- Purpose: the backbone of a small linear actuator. It guides a slider and carries the drive and a home sensor.
- Datum: its front end, on the axis.
- Flange: 17 mm collar at 0, to be welded; 14.97 mm spigot enters to 7 mm.
- Slider: acetal, 14.9 mm across, runs dry between 7 and 49 mm.
- Peg on the slider: 2.9 mm wide and 3.9 long, with ends rounded to a 1.95 mm radius, sticks out radially. Its centre travels from 22 to 41 mm, and it must not turn.
- Sensor, on the peg's side: 13.4 mm wide, underside 9.5 mm from the axis, two M3 screws at 53 mm, ±4 mm across.
- Bearing housing: meets the rear end at 58 mm with a 14.97 mm pilot, 2.5 long; two M2.5 screws at ±10.5 mm, square to the peg.
- Load: 100 N sideways at 124 mm.
- Room air, up to 50 °C.
- Yearly need: 1,500.

One 15 mm bore serves flange, slider and bearing housing, so all three share an axis. The tube is turned and drilled from 304 bar, which welds well. Milling follows, and honing comes last so that no burr is left to cut the acetal.

The wall is 1 mm. Beside the slot, 10,350 N mm on a section modulus of 159 mm³ gives 65 MPa.

The slot is 3 mm wide, which leaves the peg 0.1 mm of play. It runs from 19 to 44 mm and clears the peg by at least 0.5 mm at each end of its travel.

Only the last 7.5 mm is thicker. There the outline grows two ears for the M2.5 threads and a flat pad, as wide as the sensor, 9.5 mm from the axis. The M3 holes break into the bore behind the slider's travel.

The model, in CadQuery:

```python
"""Tube, with its front end at z = 0 and the sensor toward +Y.

COLLAR_END, PEG_X and SENSOR_X count from a point 13 mm ahead of the front end.
"""

import math
import cadquery as cq

STROKE = 18
EDGE = 0.3  # lead-in chamfers
M2_5 = 2.5
M3 = 3
COLLAR_END = 13
TUBE_D, TUBE_L = 17, 58
GUIDE_BORE = 15  # H8
BLOCK_D, BLOCK_L = 20, 7.5
EAR_SPAN, EAR_R, EAR_BLEND = 21, 3, 2.5
PAD_HEIGHT = 9.5  # the sensor's seat, from the axis
SLOT_W, SLOT_L = 3, 25
PEG_X = 53.5
SENSOR_X = 52.5
SENSOR_W = 13.4
SENSOR_HOLE_SPAN = 8
SENSOR_HOLE_AT = 13.5


def pair(span):
    return [(span / 2, 0), (-span / 2, 0)]


def lobed(plane):
    """The outline of the thicker rear end: a ring that blends into two ears and the sensor's pad."""
    r, ear = BLOCK_D / 2, cq.Vector(EAR_SPAN / 2, 0)
    reach = r + EAR_BLEND  # from the axis to a blend's centre
    ear_angle = math.acos((reach**2 + ear.x**2 - (EAR_R + EAR_BLEND) ** 2) / (2 * reach * ear.x))
    pad_angle = math.acos((SENSOR_W / 2 + EAR_BLEND) / reach)
    below, above, pad = (cq.Vector(math.cos(a), math.sin(a)) for a in (-ear_angle, ear_angle, pad_angle))
    ear_start, ear_end = (ear + (ray * reach - ear).normalized() * EAR_R for ray in (below, above))
    pad_foot = (SENSOR_W / 2, pad.y * reach)
    return (
        plane.moveTo(0, -r)
        .radiusArc(below * r, -r)
        .radiusArc(ear_start, EAR_BLEND)
        .threePointArc(ear + cq.Vector(EAR_R, 0), ear_end)
        .radiusArc(above * r, EAR_BLEND)
        .radiusArc(pad * r, -r)
        .radiusArc(pad_foot, EAR_BLEND)
        .lineTo(SENSOR_W / 2, PAD_HEIGHT)
        .lineTo(0, PAD_HEIGHT)
        .mirrorY()
    )


block_z = TUBE_L - BLOCK_L
block = lobed(cq.Workplane("XY", origin=(0, 0, block_z))).extrude(BLOCK_L)
tube = (
    cq.Workplane("XY")
    .circle(TUBE_D / 2)
    .extrude(block_z)
    .union(block)
    .faces(">Z")
    .workplane(origin=(0, 0, TUBE_L))
    .hole(GUIDE_BORE)
)
tube = tube.faces("<Z").edges().chamfer(EDGE)
tube = (
    tube.faces(">Z")
    .edges("%CIRCLE")
    .filter(lambda e: abs(e.radius() - GUIDE_BORE / 2) < 1e-4)
    .chamfer(EDGE)
)

slot = (
    cq.Workplane("XZ", origin=(0, 0, PEG_X - STROKE / 2 - COLLAR_END))
    .slot2D(SLOT_L, SLOT_W, 90)
    .extrude(-TUBE_D)
)
sensor_holes = (
    cq.Workplane("XZ", origin=(0, PAD_HEIGHT, SENSOR_X + SENSOR_HOLE_AT - COLLAR_END))
    .pushPoints(pair(SENSOR_HOLE_SPAN))
    .circle(M3 / 2)
    .extrude(PAD_HEIGHT / 2)
)
tube = (
    tube.cut(slot)
    .cut(sensor_holes)
    .faces(">Z")
    .workplane(origin=(0, 0, TUBE_L))
    .pushPoints(pair(EAR_SPAN))
    .hole(M2_5)
)

result = tube
```
